Inside a steel switch box, a plate carries two moulded bases with the switch and fuses, backs up a mechanism case to the right of x = 198 mm, and connects the earth lug to the box. From the box's outer left, bottom and back faces, the back wall is 1.5 mm thick and the bases rest at depth 6.5; their M4 screws reach 4 mm behind that face at (123.2, 193), (92.9, 274), (175.5, 274), (102.6, 73.5) and (143.9, 73.5), and the lower base must also fit 79.4 mm higher, for shorter fuses. The earth lug's M5 screw is at (49.5, 110) and reaches 4.4 mm behind the face; the yearly need is 3,000, and the fuses are pulled straight out by hand.

Between the back wall and the bases there are 5 mm of depth. I spend 3 on the plate and 2 on four dimples that stand it off the wall and take the spot welds. The gap behind lets every threaded hole have a drawn collar, 1.5 mm long, with 0.5 mm to spare.

Plate and collar together give 4.5 mm of thread, about six turns of M4. The screws reach 4 and 4.4 mm in, so they use nearly all of it and do not touch the back wall. No nuts are needed where nobody could hold them.

DC01 steel forms the dimples and collars without cracking and welds to the box, which also makes the earth connection. The welded box is painted, so the earth lug's seat and its M5 thread must be masked first: paint there would insulate the lug from the plate. A turret press pierces and forms the sheared blank, so 3,000 a year need no dedicated die.

The plate is 198 x 287 mm. A second pair of M4 holes, 79.4 mm above the lower base's first pair, takes that base for short fuses. Another M4 pair and four 5 mm holes are spare.

The part in CadQuery (millimetres):

```python
"""Mounting pan.

x runs from the box's outer left face and y up from its outer bottom face.
z runs toward the bases from the plate's rear face, which lies 3.5 mm in front of the box's outer back face.
"""

import cadquery as cq

PAN_X, PAN_Z, PAN_T, DIMPLE, TAP_COLLAR = (19, 217), (48, 335), 3, 2, 1.5
DIMPLES = [(x, z) for x in (54, 188) for z in (63.5, 284.5)]
SPARE_HOLES = [(37, 317.5), (49, 265), (37, 146), (37, 59)]
MID, POLE = 123.2, 41.3  # the poles are 1 5/8 inch apart
LINE_FIXINGS = [(0, 193), (-POLE + 11, 274), (POLE + 11, 274)]
LOAD_FIXINGS = [(-POLE / 2, 73.5), (POLE / 2, 73.5)]
GROUND = (49.5, 110)
CLASS_J_SHIFT = 79.4


def collars(body, places, d, h, t):
    """Holes with collars drawn down."""
    return (
        body.copyWorkplane(cq.Workplane("XY", origin=(0, 0, -h)))
        .pushPoints(places)
        .circle((d + t) / 2)
        .extrude(h + t)
        .pushPoints(places)
        .circle(d / 2)
        .cutThruAll()
    )


PAN_TAPS = [(MID + x, z) for x, z in LINE_FIXINGS + LOAD_FIXINGS]
PAN_TAPS += [(MID + x, z + CLASS_J_SHIFT - dz) for x, z in LOAD_FIXINGS for dz in (0, 16.5)]  # the lower base is screwed to the upper pair for the shorter fuses, and the wires that come up to it must then be 80 mm longer; the other pair is spare

# round dimples with walls at 45 degrees, pressed down
cone = cq.Solid.makeCone(
    11 / 2 + DIMPLE, 11 / 2, DIMPLE, cq.Vector(0, 0, 0), cq.Vector(0, 0, -1)
)
dimples = cq.Workplane("XY").pushPoints(DIMPLES).eachpoint(lambda loc: cone.moved(loc))

pan = (
    cq.Workplane("XY")
    .box(PAN_X[1] - PAN_X[0], PAN_Z[1] - PAN_Z[0], PAN_T, centered=False)
    .translate((PAN_X[0], PAN_Z[0], 0))
    .union(dimples)
    .cut(dimples.translate((0, 0, PAN_T)))
)
pan = collars(pan, PAN_TAPS, 4, TAP_COLLAR, PAN_T)
pan = collars(pan, [GROUND], 5, TAP_COLLAR, PAN_T)

result = pan.pushPoints(SPARE_HOLES).circle(5 / 2).cutThruAll()
```
